A 6.5 mm encoder lead leaves a motor's painted aluminium cover through a counterbored seat. This piece shuts the seat. The datum is the lead's axis, where it crosses the flat face round the seat.

- In the seat lie a ferrule, crimped on the lead and 8.8 mm across, and above it a rubber bush with a 9.4 mm body that ends level with the face. The bush has a neck of 8 mm that stands out 3.3 mm and must shield the lead from edges.
- Two M2 threads, 3.8 mm deep, lie 6.4 mm to either side.
- Someone may lift the motor by the lead: take 40 N of pull.
- Room over the face: 19 mm across the screws, 16 mm the other way.
- Outside: water jets, up to 100 C.
- Quantity: 50,000 a year.

A pull on the lead draws the ferrule against the bush and the bush against this plate, so the central hole must pass the bush's neck but not the ferrule. It is 8 mm, against 8.8 mm for the ferrule. The neck lines the hole and stands 0.3 mm proud, and the lead never touches the plate.

The plate is die-cast in A380 with all three holes, parted at its underside, and painted to go with the cover. Two degrees of draft let it leave the die. It is 17.4 × 14.4 mm, with its upper edge rounded by 0.3 mm.

At 3 mm thick, it leaves an M2 × 6 screw 3 mm in the thread, short of the 3.8 mm available, so the screw clamps before it bottoms. Each screw takes 20 N of the pull. Their 2.4 mm holes leave 1.2 mm of metal to the central hole at the underside.

CAD program (OpenSCAD, mm):

```openscad
// Encoder lead plate. It shuts the bush and the ferrule into their seat.

$fn = 96;

CORE_DRAFT = 2;
BREAK = 0.3;
PLATE_W = 17.4;
PLATE_L = 14.4;
PLATE_T = 3;
PLATE_R = 1;
PLATE_SCREW_X = 6.4;
M2_CLEAR = 2.4;
BUSH_NECK = 8;
PLATE_SCREWS = [[-PLATE_SCREW_X, 0], [PLATE_SCREW_X, 0]];

BREAK_STEPS = 16;
eps = 0.01;

// One drafted corner post, its top edge rounded by BREAK
module corner() {
    // centre of the rounding, tangent to the top and the drafted side
    x = PLATE_R - (PLATE_T - BREAK) * tan(CORE_DRAFT) - BREAK / cos(CORE_DRAFT);
    z = PLATE_T - BREAK;
    rotate_extrude()
        polygon(concat(
            [[0, 0], [PLATE_R, 0]],
            [for (i = [0 : BREAK_STEPS])
                let (a = CORE_DRAFT + (90 - CORE_DRAFT) * i / BREAK_STEPS)
                [x + BREAK * cos(a), z + BREAK * sin(a)]],
            [[0, PLATE_T]]
        ));
}

module body() {
    hull()
        for (x = [-1, 1], y = [-1, 1])
            translate([x * (PLATE_W / 2 - PLATE_R), y * (PLATE_L / 2 - PLATE_R), 0])
                corner();
}

// Through hole of diameter d at the bottom, opening upwards with the draft
module drafted_hole(d) {
    translate([0, 0, -eps])
        cylinder(
            h = PLATE_T + 2 * eps,
            r1 = d / 2 - eps * tan(CORE_DRAFT),
            r2 = d / 2 + (PLATE_T + eps) * tan(CORE_DRAFT)
        );
}

difference() {
    body();
    drafted_hole(BUSH_NECK);
    for (p = PLATE_SCREWS)
        translate(p) drafted_hole(M2_CLEAR);
}
```
